A cassette slides by hand through a rotor's front plate and onto four rails. Between plate and rail there is a step, and a small guide at each rail must lead the cassette over it. One shape should serve all four places. Heights are from the rotor's axis, widths from its middle.

- The plate is 8 mm thick, and the rails begin at its rear face. Its opening has level edges at heights 104.5 and -121 mm. They end in corner radii that begin at widths 113 and 62 mm.
- The rails' 30° bevels begin at heights 99.5 and -116.5 mm.
- The cassette's flanges run from width 94 to 116.5 mm, its feet from 56.5 to 62.5 mm. Seated, it lies between heights 96 and -115 mm and must not rest on the guides.
- Cassette and wafers weigh 3 kg, so each lower guide carries 15 N.
- The rotor, of 316L, turns at 2,000 rpm in deionised water.
- Quantity: 600 a year.

Without a guide the cassette's feet would slide in at the opening's lower edge and strike the rails' ends. A wedge closes the step.

It is 8 mm long, the plate's thickness, and rises 5 mm, a slope of 32° that runs on into the 30° bevels. At the top it ends level with the bevel. At the foot it ends 0.5 mm above the bevel's start, so no edge faces the cassette, and the seated feet still clear it by 1 mm.

The triangle is cut by laser from 6 mm plate, so the slope needs no milling. But the beam leaves fine ridges across the slope, and burrs, which would shave the plastic cassette and shed chips beside the wafers. Before welding, the slope is therefore ground smooth and its edges are deburred. It ends where the opening's corner radius begins, so its base lies flat, and at 6 mm it is as wide as a foot.

I take 316L, like the rotor, and weld the wedge to the opening's edge. It weighs 1 g, and at speed it pulls outward with 0.001 x 0.15 x 209² = 7 N, which is little for the weld.

The model, in build123d:

```python
"""Rail ramp. Leads the cassette from the mouth's edge up to a rail's bevel; x runs from the rail to the rotor's face, y from the mouth's edge toward the rotor's axis."""

from build123d import *

ROTOR_T = 8
MOUTH_TOP = 104.5
TOP_SEAT = (118, 98)
RAIL_BEVEL = 1.5
RAMP_W = 6
RAMP_HIGH = MOUTH_TOP - TOP_SEAT[1] - RAIL_BEVEL


def outline(corners, plane=Plane.XY):
    """A sketch through corners (x, y), (x, y, radius) or (x, y, -chamfer)."""
    with BuildSketch(plane) as sketch:
        Polygon(*[c[:2] for c in corners], align=None)
        for x, y, size in (c for c in corners if len(c) == 3):
            corner = sketch.vertices().sort_by_distance((x, y, 0))[0]
            if size > 0:
                fillet(corner, size)
            else:
                chamfer(corner, -size)
    return sketch.sketch


def span(size, middle=0):
    return (middle - size / 2, middle + size / 2)


def prism(corners, ends, plane=Plane.XY, mode=Mode.ADD):
    extrude(outline(corners, plane.offset(ends[0])), amount=ends[1] - ends[0], dir=plane.z_dir, mode=mode)


with BuildPart() as part:
    prism([(0, 0), (ROTOR_T, 0), (0, RAMP_HIGH)], span(RAMP_W))

result = part.part
```
